A warning lamp stands beside the truck on a hoop of 16 mm round steel bar. Please design the piece that joins the hoop to the outside of the truck's vertical side wall, so that it can be taken off.

Measure from the point midway between the hoop's lower ends. The ends are 120 mm apart there, and the legs lean in by 16 mm each over their 560 mm of height. The wall is 6 mm steel with four M6 threads, 30 mm to each side of the middle, at heights of 10 and 65 mm. The wall ends 110 mm up.

The lamp itself weighs half a kilogram. The real load is a person who pulls at the top of the hoop with 300 N, away from the wall. It works indoors, and we build 60 a year.

A flat plate between bar and wall is enough: 6 mm S235, 170 x 115, laser-cut with R8 corners and welded to the hoop.

It reaches from 10 mm below the hoop's ends to 105 mm above them, just short of the wall's top. Each leg therefore lies against the plate for 105 mm and can be welded along that length, not only at its end. The width leaves 17 mm outside each bar for the weld.

The pull tips the plate about its lower edge: 300 x 570 = 171,000 N mm. The upper screws stand 75 mm from that edge and take about 1.1 kN each, which M6 carries in 6 mm of thread. The four holes are 6.6 mm, and the screw heads clear the bars by about 15 mm.

CAD program (build123d, mm):

```python
"""Stand foot.

y runs along the wall and z up, both from the point midway between the hoop's lower ends. x = 0 is the middle of the plate's thickness:
the wall lies on the +x side, and the hoop's ends are centred at x = -11.
"""

import math
from build123d import *

RIGHT = (1, 0, 0)
UP = (0, 0, 1)
SIDES = (1, -1)
CLEAR = {3: 3.4, 4: 4.5, 5: 5.5, 6: 6.6, 8: 9, 10: 11, 12: 13.5, 20: 22}  # clearance holes, ISO 273
WALL = 6
STAND_Y = 325
STAND_Z = 930
STAND_BOLTS = [(STAND_Y + s * 30, STAND_Z + z) for z in (10, 65) for s in SIDES]


def sin(degrees):
    return math.sin(math.radians(degrees))


def tan(degrees):
    return math.tan(math.radians(degrees))


def at(point, along=UP, across=None):
    """The place at a point whose z axis lies along a direction."""
    return Plane(point, x_dir=across, z_dir=along).location


def outline(*corners):
    """A sketch through corners (u, v), or (u, v, radius) where they are rounded."""
    ends = []
    for before, here, after in zip(corners[-1:] + corners[:-1], corners, corners[1:] + corners[:1]):
        point, radius = Vector(here[:2]), here[2] if len(here) > 2 else 0
        back, on = (Vector(before[:2]) - point).normalized(), (Vector(after[:2]) - point).normalized()
        half = back.get_angle(on) / 2
        ends.append((point + back * radius / tan(half), point + (back + on).normalized() * (radius / sin(half) - radius), point + on * radius / tan(half)) if radius else (point,))
    return through(ends)


def through(arcs):
    """A sketch along arcs of three points, or single points, with straight lines between them."""
    edges = []
    for here, after in zip(arcs, arcs[1:] + arcs[:1]):
        if len(here) > 1:
            edges.append(Edge.make_three_point_arc(*here))
        if (Vector(after[0]) - Vector(here[-1])).length > 1e-6:
            edges.append(Edge.make_line(here[-1], after[0]))
    return Face(Wire(edges))


def oblong(u0, u1, v0, v1, radius=0):
    return outline((u0, v0, radius), (u1, v0, radius), (u1, v1, radius), (u0, v1, radius))


def holes(diameter, along, points, depth=25):
    """Holes that reach a depth to each side of their points."""
    with Locations(*[at(point, along) for point in points]):
        Hole(diameter / 2, depth)


def plate_x(sketch, thickness, x=0, mode=Mode.ADD):
    """Extrudes a sketch of (y, z) to both sides of x."""
    extrude(Plane.YZ.offset(x) * sketch, thickness / 2, both=True, mode=mode)


with BuildPart() as foot:
    plate_x(oblong(-85, 85, -10, 105, 8), WALL)
    holes(CLEAR[6], RIGHT, [(0, y - STAND_Y, z - STAND_Z) for y, z in STAND_BOLTS])

result = foot.part
```
